A white LED in each of a toy drone's two front lamps needs a clear cover that gathers its light forward; that takes 200,000 covers a year. From the cover's back plane, the housing offers a bore that tapers from 12.55 to 12.52 mm at a shoulder 1.0 mm ahead, with a 9.25 mm opening beyond it. A reflector presses against the back plane from behind, and the LED's board lies 4 mm behind it. The lamp stands at the front of the hull and must take knocks.

Clear PC takes knocks better than acrylic, and a small round lens moulds well in it.

The flange is 12.4 across and 1.0 thick. It drops into the bore with about 0.06 clearance all round at the shoulder and is trapped between shoulder and reflector, so the lens needs no glue. A 9.0 neck passes the opening with 0.13 to spare all round.

The back is flat. The front carries a dome of 4.4 radius, which gives a focal length of about 4.4 / 0.585 = 7.5 mm. With the LED closer than that, the beam is narrowed but still spreads, which suits a marker lamp seen from many angles. A raised ring, 2.4 above the back plane, surrounds the dome, whose crown stands at 3.2.

CAD program (CadQuery, mm):

```python
"""Lamp lens. A flanged lens with a ring round its dome; z runs along the beam."""

import math
import cadquery as cq

THIN = 1.0
POD_RINGS = [(6.7, 74.2), (5.7, 73.1), (4.7, 72)]  # steps of the housing's opening: radius before draft, and floor in the drone's frame; only the last radius is used here
LAMP_SEAT_D = 12.6


def turned_cap(radius, high):
    """The top of a ball about the origin."""
    angle = math.acos((radius - high) / radius)
    rim = (radius * math.sin(angle), radius - high)
    middle = (radius * math.sin(angle / 2), radius * math.cos(angle / 2))
    return (
        cq.Workplane("XZ")
        .moveTo(0, radius - high)
        .lineTo(*rim)
        .threePointArc(middle, (0, radius))
        .close()
        .revolve(360, (0, 0), (0, 1))
    )


rim, neck = LAMP_SEAT_D / 2 - 0.1, POD_RINGS[-1][0] - 0.2
lens = (
    cq.Workplane("XZ")
    .polyline([(0, 0), (rim, 0), (rim, THIN), (neck, THIN), (neck - 0.05, 2.4), (neck - 1.1, 2.4), (neck - 1.4, 2), (0, 2)])
    .close()
    .revolve(360, (0, 0), (0, 1))
    # outer top edge of the ring
    .edges(">Z")
    .edges(cq.selectors.RadiusNthSelector(-1))
    .fillet(0.4)
    .union(turned_cap(4.4, 1.3).translate((0, 0, -1.2)))
)

result = lens
```
